In a robot's wrist this hollow shaft drives, at 1:1 and a right angle, a straight bevel gear of module 3 with 26 teeth, and all distances count from the point where the two axes cross. It turns in two bearings 50 × 72 × 12 mm that start at 52 and 183 mm, with a 0.5 mm shim before the first and an M50 × 1.5 nut 11 mm thick behind the second, and is driven by a splined tube of module 1 with 34 teeth that reaches in from 206 to 174 mm. Inside it a second shaft runs in two bearings 20 × 42 × 12 mm between 33 and 64 mm, held by a circlip 1.75 mm thick, with a 30 mm coupling as far as 126 mm; torque peaks at 60 N m, speed is about 1,750 rpm in grease, and 3,000 are needed a year.

What has to fit inside sets the sizes, not the torque: 60 N m gives only 3 MPa in the 50 × 36 mm tube.

The bevel head is cut on the shaft itself, from 29 to 44 mm. A separate gear would need its own seat where the inner bearings already fill the bore. These sit in a ground 42 mm bore that ends in a floor at 64 mm, with the circlip's groove in front. About 4 mm of steel remain under the tooth roots at the thin end.

Behind the head a 57 mm collar ends at 51.5 mm, where the shim sets the mesh. From there the outside is 50 mm to the end, for both bearings and the nut's thread.

Past the bearings the bore is 36 mm. It clears the coupling by 3 mm all round, and lets the broach for the spline, 35.4 mm at its roots, pass through. The spline fills the last 36 mm.

The teeth are milled one by one, and the 16MnCr5 head is case-hardened.

The part in build123d (millimetres):

```python
"""J5 bevel shaft."""

import math
from typing import NamedTuple
from build123d import *

CIRCLIP = {35: (1.5, 37, 1.6, 30), 42: (1.75, 44.5, 1.85, 37), 55: (2, 58, 2.15, 48), 80: (2.5, 83.5, 2.65, 70)}  # DIN 472 by bore: thickness, groove, its width, opening
SHIM = 0.5  # DIN 988; the fitter picks 0.3 to 0.7 for the bevels' backlash and contact pattern
SPLINE_PLAY = 0.03  # off the thickness of a shaft's teeth
SPLINE_ANGLE, SPLINE_SHIFT = 25, -0.5  # a gear hob's flanks for the 30 degrees of DIN 5480
STOCK = 3  # on cast faces that are machined
EDGE_BREAK = 0.5  # the chamfer on cut edges that a hand meets; small pieces are tumbled instead
ORIGIN = ((0, 0),)


def facing(way, x=0, y=0, z=0):
    """The plane through a point that looks one way; on upright planes the second axis is z."""
    normal, across = {"+x": ((1, 0, 0), (0, 1, 0)), "-x": ((-1, 0, 0), (0, -1, 0)), "+y": ((0, 1, 0), (-1, 0, 0)),
                      "-y": ((0, -1, 0), (1, 0, 0)), "+z": ((0, 0, 1), (1, 0, 0)), "-z": ((0, 0, -1), (1, 0, 0))}[way]
    return Plane((x, y, z), x_dir=across, z_dir=normal)


def polar(radius, angle):
    return radius * math.cos(math.radians(angle)), radius * math.sin(math.radians(angle))


def oblong(u0, u1, v0, v1, radius=0):
    return [(u0, v0, radius), (u1, v0, radius), (u1, v1, radius), (u0, v1, radius)]


def both_sides(half):
    """An outline that is symmetric about its first axis."""
    return [*half, *[(p[0], -p[1], *p[2:]) for p in reversed(half)]]


class Seat(NamedTuple):
    """A round machined face or bore, from its floor outward. A fit has a lead-in at its mouth."""
    plane: Plane
    d: float
    height: float
    cored: float = 0  # diameter that is open before the cut
    lead: float = 0
    points: list = ORIGIN


class Flat(NamedTuple):
    """An oblong machined face."""
    plane: Plane
    u0: float
    u1: float
    v0: float
    v1: float
    height: float = STOCK


class Groove(NamedTuple):
    """A circlip's groove in a bore, from its inner flank outward."""
    plane: Plane
    d: float
    width: float


def circlip_groove(plane, bore):
    return Groove(plane, *CIRCLIP[bore][1:3])


class Trough(NamedTuple):
    """A cast hollow whose floor and walls are milled."""
    floor: Flat
    depth: float

    @property
    def outline(self):
        return oblong(*self.floor[1:5], 10)

    @property
    def plane(self):
        return self.floor.plane


class Neck(NamedTuple):
    """A groove round a turned piece, from the diameter over it down to d."""
    over: float
    d: float
    start: float
    end: float


class Gland(NamedTuple):
    """An O-ring's groove in a face, along an outline."""
    plane: Plane
    outline: list


class RoundGland(NamedTuple):
    """Likewise along a circle."""
    plane: Plane
    d: float

    @property
    def ring(self):
        """Bore and cord of its O-ring."""
        return self.d - LID_CORD, LID_CORD

    @property
    def place(self):
        return self.plane.offset(LID_CORD / 2 - GLAND_DEPTH).location


class Rebate(NamedTuple):
    """A face behind a flange, outside an outline; a disc cutter reaches it from the flange's front, toward which the plane looks."""
    plane: Plane
    outline: list
    reach: float
    width: float


class Rim(NamedTuple):
    """The broken edge of a face, round its outline or round a hollow in it."""
    plane: Plane
    outline: list
    hollow: bool = False


class RoundRim(NamedTuple):
    """Likewise along circles."""
    plane: Plane
    d: float
    hollow: bool = False
    points: list = ORIGIN


class Round(NamedTuple):
    """A turned piece: steps of (diameter, from, to) along z, with a chamfer on each corner that stands out."""
    outside: list
    inside: list = ()
    chamfer: float = 0.5

    def line(self, inner=False):
        steps, way, points = self.inside if inner else self.outside, -1 if inner else 1, []
        for k, (d, start, end) in enumerate(steps):
            for z, other, inward in ((start, k - 1, 1), (end, k + 1, -1)):
                rise = way * (d - steps[other][0]) / 2 if 0 <= other < len(steps) else math.inf
                corner = [(d / 2 - way * self.chamfer, z), (d / 2, z + inward * self.chamfer)]
                points += corner[::inward] if rise > 2 * self.chamfer else [(d / 2, z)]
        return points

    @property
    def profile(self):
        return self.line() + (self.line(True)[::-1] or [(0, self.outside[-1][2]), (0, self.outside[0][1])])


class Mitre(NamedTuple):
    """Straight bevel teeth of a 1 : 1 pair, with stub tips; front and back are measured from the apex."""
    module: float
    teeth: int
    front: float
    back: float
    backlash: float = 0.12

    def heel(self, height):
        """Radius and distance from the apex of a point on the back cone, at a height over the pitch cone."""
        pitch = self.module * self.teeth / 2
        return pitch + height / math.sqrt(2), pitch - height / math.sqrt(2)

    @property
    def head(self):
        r, z = self.heel(0.8 * self.module)
        return [(r * self.front / z, self.front), (r, z), (r, self.back)]

    def gap(self, z):
        """The space between two teeth, in the plane at z."""
        count = self.teeth * math.sqrt(2)
        flank = []
        for height in (-1.25, -0.6, -0.15, 0.35, 0.85, 1.6):
            on_cone = self.module * (count / 2 + height)
            angle = (math.pi / count - tooth_angle(self.module, count, self.backlash, on_cone)) * math.sqrt(2)
            r, at = self.heel(height * self.module)
            flank.append(polar(r * z / at, -math.degrees(angle)))
        return both_sides(flank)


class Spline(NamedTuple):
    """An involute spline of module 1, centred on its flanks, with a tooth of the shaft on +x."""
    teeth: int

    @property
    def shaft(self):
        return self.teeth + 1

    @property
    def hub(self):
        return self.teeth - 1

    @property
    def neck(self):
        """The hob runs out over it."""
        return self.teeth - 4

    def flanks(self, in_hub, count=3):
        """Points on each flank, anticlockwise."""
        low, high, play = (-0.6, 0.7, 0) if in_hub else (SPLINE_SHIFT - 1.25, 0.6, SPLINE_PLAY)
        play -= 2 * SPLINE_SHIFT * math.tan(math.radians(SPLINE_ANGLE))
        radii = [self.teeth / 2 + low + (high - low) * k / (count - 1) for k in range(count)]
        return [[polar(r, 360 * k / self.teeth + side * math.degrees(tooth_angle(1, self.teeth, play, r, SPLINE_ANGLE))) for r in radii[::-side]]
                for k in range(self.teeth) for side in (-1, 1)]


def tooth_angle(module, teeth, backlash, radius, degrees=20):
    """Half the angle that an involute tooth spans at a radius."""
    pitch, rack = module * teeth / 2, math.radians(degrees)
    pressure = math.acos(min(1, pitch * math.cos(rack) / radius))
    return (math.pi * module / 2 - backlash) / (2 * pitch) + math.tan(rack) - rack - math.tan(pressure) + pressure


LID_CORD, GLAND_WIDTH, GLAND_DEPTH = 2.4, 3, 1.85  # O-rings under lids and caps
J5_SPLINE = Spline(34)
J5_MITRE = Mitre(3, 26, 29, 44)
BEVEL_BEARING, BEVEL_BEARINGS_AT = (20, 42, 12), (33, 52)  # back to back over two spacers of one length, clamped by the hub's end screw
BEVEL_HUB = BEVEL_BEARINGS_AT[1] + BEVEL_BEARING[2]
QUILL_CIRCLIP = circlip_groove(facing("-z", z=BEVEL_BEARINGS_AT[0]), BEVEL_BEARING[1])
J5_BEVEL_SHAFT = Round([(57, J5_MITRE.back, 52 - SHIM), (50, 52 - SHIM, 208)], [(42, J5_MITRE.front, BEVEL_HUB), (36, BEVEL_HUB, 172), (J5_SPLINE.hub, 172, 208)], 0.8)


def corners(points):
    """For each corner (u, v) or (u, v, radius) of an outline: where it begins, its arc's middle and centre, and where it ends."""
    found = []
    for before, at, after in zip([points[-1], *points], points, [*points[1:], points[0]]):
        corner, radius = Vector(at[:2]), at[2] if len(at) > 2 else 0
        if not radius:
            found.append((corner, None, None, corner))
            continue
        back, on = (Vector(before[:2]) - corner).normalized(), (Vector(after[:2]) - corner).normalized()
        half, inward = math.radians(back.get_angle(on)) / 2, (back + on).normalized()
        centre = corner + inward * (radius / math.sin(half))
        found.append((corner + back * (radius / math.tan(half)), centre - inward * radius, centre, corner + on * (radius / math.tan(half))))
    return found


def sketch(points, plane=Plane.XY):
    bends = corners(points)
    with BuildSketch(plane) as flat:
        with BuildLine():
            for (start, middle, _, end), following in zip(bends, [*bends[1:], bends[0]]):
                if middle is not None:
                    ThreePointArc(start, middle, end)
                if (following[0] - end).length > 1e-6:
                    Line(end, following[0])
        make_face()
    return flat.sketch


def turned(points, plane=Plane.XY, mode=Mode.ADD):
    """Revolves a profile of (radius, height) about the plane's normal."""
    section = Plane(plane.origin, x_dir=plane.x_dir, z_dir=-plane.y_dir)
    return revolve(sketch(points, section), Axis(plane.origin, plane.z_dir), mode=mode)


def slab(points, plane, thickness, edge=0, far_edge=0, draft=0, mode=Mode.ADD):
    """Extrudes an outline; edge rounds both rims, far_edge only the far one."""
    with BuildPart() as piece:
        extrude(sketch(points, plane), thickness, dir=plane.z_dir, taper=draft)
        ends = piece.faces().filter_by(plane).sort_by(Axis(plane.origin, plane.z_dir))
        if edge or far_edge:
            fillet(ends.edges() if edge else ends[-1].edges(), edge or far_edge)
    return add(piece.part, mode=mode)


def rods(d, start, end, plane=Plane.XY, points=ORIGIN, bore=0, mode=Mode.ADD):
    """Cylinders or tubes along the plane's normal."""
    with BuildSketch(plane.offset(start)) as flat:
        with Locations(*points):
            Circle(d / 2)
            if bore:
                Circle(bore / 2, mode=Mode.SUBTRACT)
    return extrude(flat.sketch, end - start, dir=plane.z_dir, mode=mode)


def edge_wedge(rim):
    """What the chamfer takes off a rim that lies at z = 0."""
    with BuildPart() as wedge:
        if isinstance(rim, RoundRim):
            r, out = rim.d / 2, -EDGE_BREAK if rim.hollow else EDGE_BREAK
            turned([(r - 2 * out, EDGE_BREAK), (r + out, EDGE_BREAK), (r + out, -2 * EDGE_BREAK)])
        else:
            def grown(by, z):
                return offset(sketch(rim.outline, Plane.XY.offset(z)), by, kind=Kind.INTERSECTION, mode=Mode.PRIVATE)

            extrude(grown(2 * EDGE_BREAK, -2 * EDGE_BREAK), 3 * EDGE_BREAK, dir=(0, 0, 1), taper=45 * rim.hollow)
            if rim.hollow:
                mirror(about=Plane.XY.offset(-EDGE_BREAK / 2), mode=Mode.REPLACE)
            else:
                extrude(grown(EDGE_BREAK, -2 * EDGE_BREAK), 4 * EDGE_BREAK, dir=(0, 0, 1), taper=45, mode=Mode.SUBTRACT)
    return wedge.part


def machine(cuts):
    """Cuts faces, seats, grooves, holes and edge breaks."""
    waste, wedges, aside = [], [], {"mode": Mode.PRIVATE}
    for cut in cuts:
        if isinstance(cut, Flat):
            waste.append(slab(oblong(*cut[1:5], 9), cut.plane, cut.height + 0.5, **aside))
        elif isinstance(cut, Trough):
            waste.append(slab(cut.outline, cut.plane, cut.depth + 0.5, **aside))
        elif isinstance(cut, Groove):
            waste.append(rods(cut.d, 0, cut.width, cut.plane, **aside))
        elif isinstance(cut, Neck):
            waste.append(rods(cut.over + 1, cut.start, cut.end, bore=cut.d, **aside))
        elif isinstance(cut, Gland):
            outer, inner = (offset(sketch(cut.outline, cut.plane), side * GLAND_WIDTH / 2, **aside) for side in (1, -1))
            waste.append(extrude(outer - inner, GLAND_DEPTH, dir=-cut.plane.z_dir, **aside))
        elif isinstance(cut, RoundGland):
            waste.append(rods(cut.d + GLAND_WIDTH, -GLAND_DEPTH, 0, cut.plane, bore=cut.d - GLAND_WIDTH, **aside))
        elif isinstance(cut, Rebate):
            kept = sketch(cut.outline, cut.plane)
            waste.append(extrude(offset(kept, cut.reach, **aside) - kept, cut.width, dir=-cut.plane.z_dir, **aside))
        elif isinstance(cut, (Rim, RoundRim)):
            wedges += [cut.plane.location * Pos(*point) * edge_wedge(cut) for point in getattr(cut, "points", ORIGIN)]
        elif isinstance(cut, Seat) and cut.lead:
            r, top = cut.d / 2, cut.height
            waste.append(turned([(0, 0), (r, 0), (r, top - cut.lead), (r + cut.lead + 0.2, top + 0.2), (0, top + 0.2)], cut.plane, **aside))
        elif isinstance(cut, Seat):
            waste.append(rods(cut.d, 0, cut.height + 0.5, cut.plane, cut.points, **aside))
        else:
            waste.append(rods(cut.d, -cut.depth - cut.through, 0.5, cut.plane, cut.points, **aside))
            if cut.kind == "tap" and not cut.through:
                waste.append(rods(cut.d - cut.pitch, -cut.pilot_depth, 0, cut.plane, cut.points, **aside))
            if cut.bare:
                wedges += [cut.plane.location * Pos(*point) * edge_wedge(RoundRim(cut.plane, cut.d, True)) for point in cut.points]
    for solids in filter(None, (waste, wedges)):
        add(solids, mode=Mode.SUBTRACT)


def cut_spline(spline, start, end, in_hub):
    """Cuts the gaps of a spline in a bore or round a shaft."""
    flanks = spline.flanks(in_hub)
    with BuildSketch(Plane.XY.offset(start)) as gaps:
        if not in_hub:
            Circle(spline.shaft / 2 + 1)
        with BuildLine():
            for flank, following in zip(flanks, [*flanks[1:], flanks[0]]):
                ThreePointArc(*flank)
                Line(flank[-1], following[0])
        make_face(mode=Mode.ADD if in_hub else Mode.SUBTRACT)
    extrude(gaps.sketch, end - start, dir=(0, 0, 1), mode=Mode.SUBTRACT)


def bevel_line(mitre, shank):
    """The outside of a bevel gear's blank, from its toe back."""
    return [*mitre.head, (shank.outside[0][0] / 2, mitre.back), *shank.line()[2:]]


mitre = J5_MITRE
shank = J5_BEVEL_SHAFT
spline = J5_SPLINE
cuts = [QUILL_CIRCLIP]

with BuildPart() as gap:
    loft([sketch(mitre.gap(z), Plane.XY.offset(z)) for z in (mitre.front - 1, mitre.back + 1)], ruled=True)
with BuildPart() as gear:
    turned(bevel_line(mitre, shank) + (shank.line(True)[::-1] or [(0, shank.outside[-1][2]), (0, mitre.front)]))
    with PolarLocations(0, mitre.teeth, 180 / mitre.teeth):
        add(gap.part, mode=Mode.SUBTRACT)
    if spline:
        cut_spline(spline, *min(shank.inside)[1:], in_hub=True)
    machine(cuts)

result = gear.part
```
